At 1.3 million a year, this is the rolling element of a self-aligning bearing, 13 to a row on an 81.75 mm pitch circle. It runs between two hollow raceways, both of 50.5 mm profile radius, that stand 17.03 mm apart along the contact line; 0.015 mm of that must stay free at each side.

Measured from this line along the roller's axis, a guide ring comes as near as 7.33 mm at one end, and the outer raceway stops 7.4 mm away at the other. A cage window 15 mm long surrounds it. The heaviest loaded one carries 4.4 kN in running and 43 kN in a jam, and spins at about 2.3 times the shaft's 1,500 rpm in oil or grease.

The raceways and their clearance set the diameter at 17 mm. Length is worth having, because load rating grows with it, and 14.5 mm puts each end 7.25 mm from the contact line, just inside the guide ring and the raceway's edge.

The barrel's profile radius is 48.5 mm, 0.96 of the raceways'. Its ends then stand about 0.02 mm clear, so the running load stays off the corners. By ISO 76 a roller of this size reaches the permissible dent at about 41 kN, so with 13 to a row the 43 kN jam load is missed by 5%. A roller long enough to carry it, 15.2 mm, would strike the guide ring. The cages' designer is therefore asked for 14 windows in each cage, to take a 14th roller of the same shape. That brings the heaviest jam load down to 43 × 13/14, or about 40 kN, and the yearly number up to 1.4 million. It leaves 1.2 mm between neighbours on the pitch circle. The cages' bars, which lie further out, narrow from about 3.5 to 2 mm, still more than their 1.52 mm sheet. Because the inner ring, cages and rollers enter the outer ring crosswise, each cage also needs four windows that can be filled last, two side by side at the top and two at the bottom, where 13 rollers need three.

The material is 100Cr6 at 60 HRC. More than a million a year calls for cold heading from wire, followed by tumbling, hardening, grinding all over and superfinishing. The shape is symmetrical, so it can go in either way round. The ends are flat to bear on the guide ring, and R0.3 corners suit the heading die.

The model, in OpenSCAD:

```openscad
// Roller.

$fn = 96;

ROLLER_D = 17;
ROLLER_L = 14.5;
ROLLER_CORNER = 0.3;
CROWN_R = 48.5; // 0.96 of the raceways' radius, so that the rollers' ends stay unloaded

CORNER_STEPS = 12;
CROWN_STEPS = 32;

// centres of the crown and of the corner's arc, and the angle where the two arcs meet
crown_x = ROLLER_D / 2 - CROWN_R;
corner_z = ROLLER_L / 2 - ROLLER_CORNER;
corner_dx = sqrt(pow(CROWN_R - ROLLER_CORNER, 2) - pow(corner_z, 2));
corner_x = crown_x + corner_dx;
meet_angle = atan2(corner_z, corner_dx);

function arc_point(centre, r, angle) = centre + r * [cos(angle), sin(angle)];

module roller() {
    rotate_extrude()
        polygon(concat(
            [[0, ROLLER_L / 2]],
            [for (i = [0 : CORNER_STEPS])
                arc_point([corner_x, corner_z], ROLLER_CORNER,
                          90 + (meet_angle - 90) * i / CORNER_STEPS)],
            [for (i = [1 : CROWN_STEPS - 1])
                arc_point([crown_x, 0], CROWN_R,
                          meet_angle * (1 - 2 * i / CROWN_STEPS))],
            [for (i = [0 : CORNER_STEPS])
                arc_point([corner_x, -corner_z], ROLLER_CORNER,
                          -meet_angle + (meet_angle - 90) * i / CORNER_STEPS)],
            [[0, -ROLLER_L / 2]]
        ));
}

roller();
```
